Field crews lift a 6.3 kg drone battery straight up by one gloved hand, many times a day, and sometimes jerk it at up to 3 g, or 185 N. Design what they hold. It stands on the battery's flat plastic lid, where two pilot holes for 3.9 mm thread-forming screws lie 72 mm either side of the middle, 13 mm deep. A keypad on the lid begins 21 mm to one side of the line through those holes and must stay free. Rain, sun and spray chemicals reach it. The yearly need is 10,000.

A strap suits a straight upward pull: the screws hold the feet apart, so the legs carry part of the load by stretching. Glass-filled nylon is strong enough, warm to the hand and needs no finish.

The strap is 18 mm wide, which stays 12 mm clear of the keypad. It rises 56 mm. Four gloved fingers need about 50 mm of height and 100 mm of width. Underneath there is 50 mm of height, and 100 mm of width at 40 mm up, where the fingers pull. A strap that rises 40 mm on legs at 45° would leave only 36 mm of height, and 82 mm of width at 20 mm up. These legs stand at about 75° and carry less by stretching, so the strap thickens from 4 mm at the feet to 6 mm across the top. Even if the screws held nothing sideways, 93 N at 72 mm would bend the top by 6.7 N·m, which is under 70 MPa with its edges rounded; damp glass-filled nylon breaks at about 100 MPa.

Each foot carries 93 N. The leg meets it about 9 mm inboard of the screw, so the foot bends by 0.84 N·m; on 18 × 4 mm with rounded edges that is about 19 MPa. Large radii at the top corners spread the load and suit the hand. Square long edges would dig into the fingers, so the lower two, which the fingers pull on, are rounded to 2 mm. The upper two are rounded to 1 mm: the roundings run on to the ends of the feet, whose 4 mm have no room for more.

The mould parts along the middle of the width, so there are no slides. The two 4.4 mm screw holes lie across that pull and are drilled in a jig.

CAD program (CadQuery, mm):

```python
"""Battery handle."""

import math
import cadquery as cq

DRAFT = 0.6  # degrees
CLEAR = {3.9: 4.4}  # clearance holes
SIDES = (1, -1)
STRAP_FOOT, STRAP_RISE = 72, 56


def cos(degrees):
    return math.cos(math.radians(degrees))


def tan(degrees):
    return math.tan(math.radians(degrees))


def outline(on, corners, inset=0.0):
    """A wire through corners (x, y) or (x, y, radius), given anticlockwise, with every side moved in by inset."""
    points, ends = [cq.Vector(*c[:2]) for c in corners], []
    for k, (corner, p) in enumerate(zip(corners, points)):
        a, b = (p - points[k - 1]).normalized(), (points[(k + 1) % len(points)] - p).normalized()
        turn = math.degrees(math.atan2(a.cross(b).z, a.dot(b)))
        inward = cq.Vector(0, 0, 1).cross(a + b).normalized()
        p = p + inward * (inset / cos(turn / 2))
        r = max(corner[2] - inset * math.copysign(1, turn), 0.5) if len(corner) > 2 else 0
        reach = r * abs(tan(turn / 2))
        crown = p + inward * math.copysign(r / cos(turn / 2) - r, turn)
        ends.append((p - a * reach, crown, p + b * reach, r))

    wire = on.moveTo(ends[-1][2].x, ends[-1][2].y)
    for start, crown, end, r in ends:
        wire = wire.lineTo(start.x, start.y)
        if r:
            wire = wire.threePointArc((crown.x, crown.y), (end.x, end.y))
    return wire.close().val()


def parted(corners, half, draft=DRAFT):
    """A prism along y that is drafted both ways from its parting at y = 0."""
    levels = [
        outline(cq.Workplane("XZ").workplane(offset=z), corners, abs(z) * tan(draft))
        for z in (-half, 0, half)
    ]
    return cq.Workplane(obj=cq.Solid.makeLoft(levels, True))


end = STRAP_FOOT + 8
under = [(48, STRAP_RISE - 6, 20), (end - 18, 0, 7), (end, 0)]  # room for four gloved fingers
over = [(end, 4), (end - 15, 4, 3), (52.5, STRAP_RISE, 26)]
handle = parted([*under, *over, *[(-x, *rest) for x, *rest in (under + over)[::-1]]], 9)

# the long edges below, where the fingers pull, and above; each rounding runs on to the feet's ends
for z, r in ((STRAP_RISE - 6, 2), (STRAP_RISE, 1)):
    handle = (
        handle.faces("<Y or >Y")
        .edges(cq.selectors.BoxSelector((-1, -10, z - 1), (1, 10, z + 1)))
        .fillet(r)
    )

strap_holes = (
    cq.Workplane("XY")
    .pushPoints([(s * STRAP_FOOT, 0) for s in SIDES])
    .circle(CLEAR[3.9] / 2)
    .extrude(5)
)

result = handle.cut(strap_holes)
```
